A palletizing robot stands on a welded frame with four legs. This piece closes the frame's top and carries the column under the arm. Dimensions run from its centre.

- Four legs of 100 square tube end under it, centred at ±230 both ways.
- The column's foot is a 350 square flange, 22 thick, with twelve M12 threads. They lie on the edges of a 300 square, 100 apart, and are screwed from below.
- Cables, and a fitter's arm, pass up through the flange's 220 opening.
- The arm brings a tipping moment of 3,400 N m in any direction and 5 kN of weight.
- The cabinet's front sheet has its inner face 308 from the centre.
- Indoor use; 200 a year.

The tipping moment has to get from a 300 square of screws into four legs without the column leaning. One flat plate does that, and it welds straight to the legs, so I use S235, laser-cut, with the screw holes drilled in a jig.

The moment loads one row of screws with 3,400 / 0.3 = 11.3 kN. The legs are 360 apart inside. Spread over that span and taken by a strip 150 wide, this bends a 30 mm plate at about 23 MPa. The thickness is there for stiffness.

The plate is 590 square, which leaves a ledge of 15 outside the legs for their welds and stays 13 off the front sheet. The central hole repeats the flange's 220. Twelve clearance holes of 13.5 let M12 screws pass up into the flange.

CAD program (build123d, mm):

```python
"""Deck."""

import math
from build123d import *

THREAD = {3: (0.5, 2.5, 3.4, 5.5, 2.5), 4: (0.7, 3.3, 4.5, 7, 3), 5: (0.8, 4.2, 5.5, 8.5, 4), 6: (1, 5, 6.6, 10, 5), 8: (1.25, 6.8, 9, 13, 6),
          10: (1.5, 8.5, 11, 16, 8), 12: (1.75, 10.2, 13.5, 18, 10), 16: (2, 14, 17.5, 24, 14)}
DECK = 590
DECK_T = 30
CABLE_WAY = 220
MOUNT_SQUARE = 300
MOUNT_SCREWS = [(MOUNT_SQUARE * (i / 3 - 0.5), MOUNT_SQUARE * (j / 3 - 0.5)) for i in range(4) for j in range(4) if {i, j} & {0, 3}]
HANG = (Align.CENTER, Align.CENTER, Align.MAX)
CUT = Mode.SUBTRACT


def at(points, z=0, turn=Location()):
    return [Pos(x, y, z) * turn for x, y in points]


def outline(points):
    """A face through corners (x, y), or (x, y, radius) where they are rounded."""
    face = Face(Wire.make_polygon([p[:2] for p in points]))
    for p in points:
        if len(p) > 2:
            face = face.fillet_2d(p[2], [face.vertices().sort_by_distance((p[0], p[1], 0))[0]])
    return face


def panel(width, height, radius=0, centre=(0, 0)):
    corners = [(centre[0] + i * width / 2, centre[1] + j * height / 2) for i, j in ((-1, -1), (1, -1), (1, 1), (-1, 1))]
    return outline([(*p, radius) if radius else p for p in corners])


def prism(face, start, end, plane=Plane.XY, taper=0, mode=Mode.ADD):
    """Extrudes a face from one height over the plane to another, narrowing by taper."""
    way = plane.z_dir * math.copysign(1, end - start)
    face = plane.offset(start) * face
    return extrude(face if face.normal_at().dot(way) > 0 else -face, abs(end - start), dir=way, taper=taper, mode=mode)


def holes(places, diameter, depth):
    with Locations(*places):
        Cylinder(diameter / 2, depth, align=HANG, mode=CUT)


def clear(places, size, depth):
    holes(places, THREAD[size][2], depth)


with BuildPart() as deck:
    prism(panel(DECK, DECK, 20), 0, DECK_T)
    holes([Pos(0, 0, DECK_T)], CABLE_WAY, DECK_T)
    clear(at(MOUNT_SCREWS, DECK_T), 12, DECK_T)

result = deck.part
```
